A withdrawable breaker connects to its base through plugs at the rear. This one serves an upper terminal and carries 630 A. All depths count from the case's rear wall, at the floor of a square recess.

- Base: the jaws take an upright blade, 30 mm high and 8 mm thick, whose end is 42 mm behind the wall. It must find its way into the jaws by itself.
- Case: a round hole, 22.4 mm across, leads through the wall. The recess behind it is 26.3 mm square and 5 mm deep.
- Conductor: a flat copper bar, 8 mm thick, whose rear face is 11 mm in front of the wall. An M10 x 25 screw comes through it from the front, over a 2.5 mm washer, and is tightened to 30 N m.
- The blade must stay upright under that torque, and the push of racking in must go into the case.
- Both contact faces must keep a low resistance.
- 40,000 pieces a year.

Round at one end, flat at the other and square between: such changes of section cannot be blanked, and milling them from bar would waste copper. I forge the plug from copper ETP, then face and tap it and plate it with silver, so that its contact faces do not oxidise.

The round body is 22 mm across and fills the hole in the case. Round the M10 thread 302 mm² remain, or 630 / 302 = 2.1 A/mm². The blade has about 238 mm², or 2.6 A/mm². The thread is 18 mm deep; the screw enters it by 25 − 2.5 − 8 = 14.5 mm.

A collar 26 mm square sits in the recess. It keeps the blade upright while the screw is tightened. Its shoulder lies 0.1 mm behind the wall, so the screw clamps copper on copper first, and the case takes the push of racking in.

Over its last 5 mm the blade thins from 8 to 5.3 mm, to open the jaws.

CAD program (build123d, mm):

```python
"""Line plug. X runs to the rear from the conductor's rear face, so the case's rear wall is at X = 11; Y is up."""

from math import cos, radians, sin
from build123d import *

CUT = Mode.SUBTRACT
DRAFT = 0.6
TERMINAL_Y = 122
DUCT_Z = 10.85
ROTOR_Y, ROTOR_Z = 30, 33
CASSETTE_L, CASSETTE_V, WAIST, CASSETTE_W, CASSETTE_WALL, LAP, SEAL_U = 72, 30, 26.3, 16, 3, 9, 62
ROTOR_R = 23.5
JOURNAL_R = 22
ROTOR_SLOT = 6.3
ROD_D = 6
COUPLING = (-10.4, 13.4)
BRIDGE_V = 8
BRIDGE_PIN = 5
TIP = (10, 12, 2.5)
BAR_T, BAR_V, BAR_START = 8, 14, 24
HORN_V, HORN_T, HORN_HEEL, HORN_END = 2 * TIP[2], 6.5, 31.5, 52
SPRING_SEAT = -5.5
CHEEK_T = 1.6
CHUTE_END = 62
RIVETS, RIVET_SINK = [(s * u, s * v) for s in (1, -1) for u, v in ((56.3, -9.3), (18.3, -21.6))], 2
PLUG_D, PLUG_COLLAR, BLADE, BLADE_END, PLUG_THREAD = 22, 26, (8, 30), 42, 18
PIVOT_Y = 32
PIVOT_Z = 61
AXIS = (ROTOR_Y - PIVOT_Y, ROTOR_Z - PIVOT_Z)
ALIGN = [(-28, 2.3), (40, 6)]
RUN = 0.1


def turned(point, angle, about=(0, 0)):
    u, v, a = point[0] - about[0], point[1] - about[1], radians(angle)
    return about[0] + u * cos(a) - v * sin(a), about[1] + u * sin(a) + v * cos(a)


def opposite(corners):
    return [(-u, -v, *r) for u, v, *r in corners]


BAR_Z = {1: ROTOR_Z - BAR_V - BAR_T, -1: ROTOR_Z + BAR_V}  # rear face of the upper and of the lower conductor
LOAD_Z = BAR_Z[-1] + BAR_T / 2
SLEEVE_SOCKETS = [(LOAD_Z - ROTOR_Z, 6.2, 2), (DUCT_Z - ROTOR_Z, 6.35, 1.6)]  # place, half height and wall


def outline(corners):
    """A face from corners (x, y), or (x, y, radius), in either order."""
    if sum(a[0] * b[1] - a[1] * b[0] for a, b in zip(corners, corners[1:] + corners[:1])) < 0:
        corners = corners[::-1]
    with BuildSketch(mode=Mode.PRIVATE) as sketch:
        Polygon(*[c[:2] for c in corners], align=None)
        for x, y, *radius in corners:
            if radius:
                fillet(sketch.vertices().sort_by_distance((x, y, 0))[0], radius[0])
    return sketch.face()


def rectangle(x0, x1, y0, y1, *radius):
    return outline([(x, y, *radius) for x, y in ((x0, y0), (x1, y0), (x1, y1), (x0, y1))])


def drafted(faces, z0, z1, mode=Mode.ADD, draft=DRAFT):
    """Extrudes faces from z0 to z1, narrowing as they go."""
    solid = extrude(faces, abs(z1 - z0), dir=(0, 0, 1), taper=draft, mode=Mode.PRIVATE)
    add((solid if z1 > z0 else solid.mirror(Plane.XY)).moved(Location((0, 0, z0))), mode=mode)


def block(x0, x1, y0, y1, z0, z1, mode=Mode.ADD, draft=DRAFT):
    drafted(rectangle(x0, x1, y0, y1), z0, z1, mode, draft)


def rounds(points, d, z0, z1, mode=Mode.ADD, draft=DRAFT):
    """Round bosses or holes, d across at z0."""
    with BuildSketch(mode=Mode.PRIVATE) as sketch:
        with Locations(*points):
            Circle(d / 2)
    drafted(sketch.faces(), z0, z1, mode, draft)


def plate(face, thickness, *holes):
    """A flat piece; holes are (diameter, points)."""
    with BuildPart() as piece:
        with BuildSketch():
            add(face)
            for d, points in holes:
                with Locations(*points):
                    Circle(d / 2, mode=CUT)
        extrude(amount=thickness)
    return piece.part


def stepped(steps, z=0):
    """Diameters stacked along Z from z: (diameter, length)."""
    with BuildPart() as piece:
        for d, length in steps:
            rounds([(0, 0)], d, z, z + length, draft=0)
            z += length
    return piece.part


def handed(piece, hand):
    return piece if hand > 0 else piece.mirror(Plane.YZ)


def rebate(gap):
    end = CASSETTE_L - 2.2 - gap
    side = [(12, gap - 16), (21.7 + gap, gap - 16), (21.7 + gap, gap - 24), (end, gap - 24), (end, 28.2 - gap), (25 + gap, 28.2 - gap), (25 + gap, 24 - gap), (12, 16 - gap)]
    return outline(side + opposite(side))


def make_cassette(hand):
    """The left half's rim laps over the right half all round, so that no seam leads straight out."""
    side = [(CASSETTE_L, -WAIST), (CASSETTE_L, CASSETTE_V), (21.5, CASSETTE_V), (17, WAIST)]
    chamber = [(15, -9), (28, -9), (28, -HORN_V), (CASSETTE_L - 5, -HORN_V), (CASSETTE_L - 5, 26.7), (22, 26.7), (11, 18.7)]
    ears = [(u - AXIS[0], v - AXIS[1]) for u, v in ALIGN]
    body, rim, lined = outline(side + opposite(side)), CASSETTE_W + LAP, CASSETTE_WALL + CHEEK_T
    bar = (-BAR_V - BAR_T - 0.3, 0.5 - BAR_V)
    with BuildPart() as half:
        drafted(body, CASSETTE_WALL, 0)
        for u, v in ears:
            drafted(outline([(u - 10, 25), (u + 10, 25), (u + 5.5, v + 6, 4), (u - 5.5, v + 6, 4)]), CASSETTE_WALL, 0)
        block(SEAL_U - 1.5, SEAL_U + 1.5, 0.1 - WAIST, CASSETTE_V - 0.1, 0, -2)  # rib that keeps the gas out of the bay
        if hand > 0:
            drafted(body, CASSETTE_WALL, rim)
            drafted(rebate(0), rim, CASSETTE_W, CUT)
        else:
            drafted(body, CASSETTE_WALL, CASSETTE_W - LAP)
            drafted(rebate(0.15), CASSETTE_W - LAP, CASSETTE_W)
        rounds([(0, 0)], 2 * ROTOR_R + 1.1, rim, CASSETTE_WALL, CUT)
        with PolarLocations(0, 2):
            drafted(outline(chamber), rim, lined, CUT)
            block(27.9, CHUTE_END + 0.1, -HORN_V - 0.2, 26.7, rim, CASSETTE_WALL, CUT)  # pockets of chute, horn and conductor
            block(BAR_START - 0.4, HORN_END + 0.5, -HORN_V - HORN_T - 0.5, 0.3 - HORN_V, rim, CASSETTE_WALL, CUT)
            block(BAR_START - 0.4, HORN_HEEL + 0.6, bar[0], -HORN_V, rim, CASSETTE_WALL, CUT)
            block(BAR_START - 0.4, CHUTE_END + 0.2, *bar, rim, CASSETTE_WALL, CUT)
            block(CHUTE_END - 2, 75, *bar, rim, CASSETTE_WALL + 0.7, CUT)
        for v in (0, 16):  # vents at the line end
            block(CHUTE_END, 75, v, v + 6, rim, lined, CUT)
        block(-75, -CHUTE_END, -26.7, -17, rim, lined, CUT)  # port at the load end, and sockets of the sleeve's tubes
        for v, high, z in SLEEVE_SOCKETS:
            block(-75, 4.2 - CASSETTE_L, v - high, v + high, rim, z, CUT)
        rounds([(0, 0)], 2 * JOURNAL_R + 0.3, CASSETTE_WALL, 0, CUT, 0)
        rounds(ears, ROD_D + 0.1, CASSETTE_WALL, 0, CUT, 0)
        rounds(RIVETS, 3.6, rim, RIVET_SINK, CUT)
        rounds(RIVETS, 5.8, 0, RIVET_SINK, CUT)
    return handed(half.part, hand)


def make_rotor(hand, reamed=True):
    shoulder, inside = CASSETTE_WALL + 0.2, CASSETTE_W - ROTOR_SLOT
    land = [(-9, BRIDGE_V), (SPRING_SEAT, 10), (SPRING_SEAT, 19.6), (0, 21.3), (0, 25), (-25, 25), (-25, BRIDGE_V)]
    with BuildPart() as half:
        rounds([(0, 0)], 2 * ROTOR_R, shoulder, inside)
        with PolarLocations(0, 2):
            drafted(outline(land), inside, CASSETTE_W)
        rounds([(0, 0)], 2 * ROTOR_R, shoulder, CASSETTE_W, Mode.INTERSECT)
        rounds([(0, 0)], 2 * JOURNAL_R, shoulder, 0)
        rounds([(0, 0)], 23, 0, 6, CUT)
        rounds([(0, 0)], 10, 6, 3)
        rounds([(0, 0)], BRIDGE_PIN + 0.15, inside, inside - 4, CUT)
        rounds([COUPLING, turned(COUPLING, 180)], ROD_D + 1, 0, 1.5, CUT, 30)  # lead-ins
        rounds([COUPLING, turned(COUPLING, 180)], ROD_D if reamed else 5.6, CASSETTE_W, 0, CUT, 0 if reamed else DRAFT)
    return handed(half.part, hand)


def make_conductor(end):
    hole = TERMINAL_Y - end * ROTOR_Y
    edge = [(BAR_START, 12.75, 1), (CHUTE_END - 0.2, 12.75), (CHUTE_END - 0.2, 12), (hole + 12, 12, 4)]
    return plate(outline(edge + [(u, -x, *r) for u, x, *r in edge[::-1]]), BAR_T, (11, [(hole, 0)]))


def make_plug(end, stock=0):
    length, neck, (thick, high) = BAR_Z[end] + BLADE_END, BAR_Z[end] + 16, BLADE
    with BuildPart() as plug:
        for s in (-1, 1):
            drafted(rectangle(neck - 8, length, -high / 2, high / 2, 3), 0, s * thick / 2, draft=4)
        with BuildSketch(Plane.XZ):  # lead-in
            Polygon((0, -thick), (length - 20, -thick), (length + 10, 0), (length - 20, thick), (0, thick), align=None)
        extrude(amount=high, both=True, mode=Mode.INTERSECT)
        shoulder = BAR_Z[end] + RUN
        with BuildPart():  # square collar: it keys the blade, and bears on the case
            for s in (-1, 1):
                drafted(rectangle(shoulder - 1.8, shoulder + 6, -PLUG_COLLAR / 2, PLUG_COLLAR / 2, 1), 0, s * PLUG_COLLAR / 2, draft=3)
            if not stock:
                split(bisect_by=Plane.YZ.offset(shoulder))
        with BuildSketch():
            add(outline([(-2 * stock, 0), (neck + 7, 0), (neck + 7, 3), (neck, PLUG_D / 2), (-stock, PLUG_D / 2)]))
        revolve(axis=Axis.X)
        if not stock:
            with Locations(Plane.YZ):
                add(stepped([(10, PLUG_THREAD), (8.5, 5)]), mode=CUT)  # M10
    return plug.part


SIDES = (-1, 1)
cassettes, rotors, conductors, plugs = ({s: make(s) for s in SIDES} for make in (make_cassette, make_rotor, make_conductor, make_plug))

result = plugs[1]
```
